- Forms the rounded front of a toy robot's collar and ties its two front corners together.
- Datum: the line between two upright M4 bolts, 50.8 mm apart. The piece lies level under the 0.8 mm collar strips on these bolts.
- Between them it should bow forward by at least 8 mm, so that the chest looks round.
- At each bolt the flat inner face of a post stands 6.7 mm away, diagonally forward and outward.
- A child may pick the robot up by its middle, with 3 N. In other models a friction joint can bend it flatwise with up to 155 N mm before it slips.
- Builders like spare M4 holes along it.
- One per robot: 50,000 a year, for indoor play.

A flat piece with a bowed outline needs no bending, only piercing and blanking. Each blank nests in the hollow of the one before, which saves coil.

The middle line is an arc of 35 mm radius through both bolts. It puts the centre of the strip 10.9 mm forward, against the 8 mm asked. The ends are round, with a radius of 5.9 mm about the bolts, and clear the posts by 0.8 mm.

Five 4.3 mm holes are spread evenly along the arc. The end pair takes the collar bolts; the other three are spare.

With no bend to make, the steel can be hard. In 0.8 mm S355, the 11.8 mm wide strip yields flatwise across a hole at 7.5 × 0.8²/6 × 355 = 284 N mm, above the joint's 155. A soft steel of 200 MPa would yield at 160, almost no margin. Lifting by the middle gives only 3 × 50.8/4 = 38 N mm. Tumbling and powder coating finish it.

The model, in CadQuery:

```python
"""Curved strip. Five holes on an arc; the end holes lie four pitches apart on the X axis."""

from math import asin, cos, degrees, sin, sqrt
import cadquery as cq

PITCH = 12.7
SHEET = 0.8
WIDTH = 11.8
HOLE = 4.3  # clears M4 and the 4 mm shafts after coating
CURVE_HOLES, CURVE_R = 5, 35
CURVE_HALF = asin(2 * PITCH / CURVE_R)
CURVE_CENTRE = (0, sqrt(CURVE_R**2 - (2 * PITCH) ** 2), 0)

outer_r = CURVE_R + WIDTH / 2
inner_r = CURVE_R - WIDTH / 2
s, c = sin(CURVE_HALF), cos(CURVE_HALF)

# tip of the rounded right end, seen from the centre of the curve
tip_x = CURVE_R * s + WIDTH / 2 * c
tip_y = -CURVE_R * c + WIDTH / 2 * s

result = (
    cq.Workplane("XY", origin=CURVE_CENTRE)
    .moveTo(-outer_r * s, -outer_r * c)
    .threePointArc((0, -outer_r), (outer_r * s, -outer_r * c))
    .threePointArc((tip_x, tip_y), (inner_r * s, -inner_r * c))
    .threePointArc((0, -inner_r), (-inner_r * s, -inner_r * c))
    .threePointArc((-tip_x, tip_y), (-outer_r * s, -outer_r * c))
    .close()
    .polarArray(CURVE_R, -90 - degrees(CURVE_HALF), 2 * degrees(CURVE_HALF), CURVE_HOLES)
    .circle(HOLE / 2)
    .extrude(SHEET)
)
```
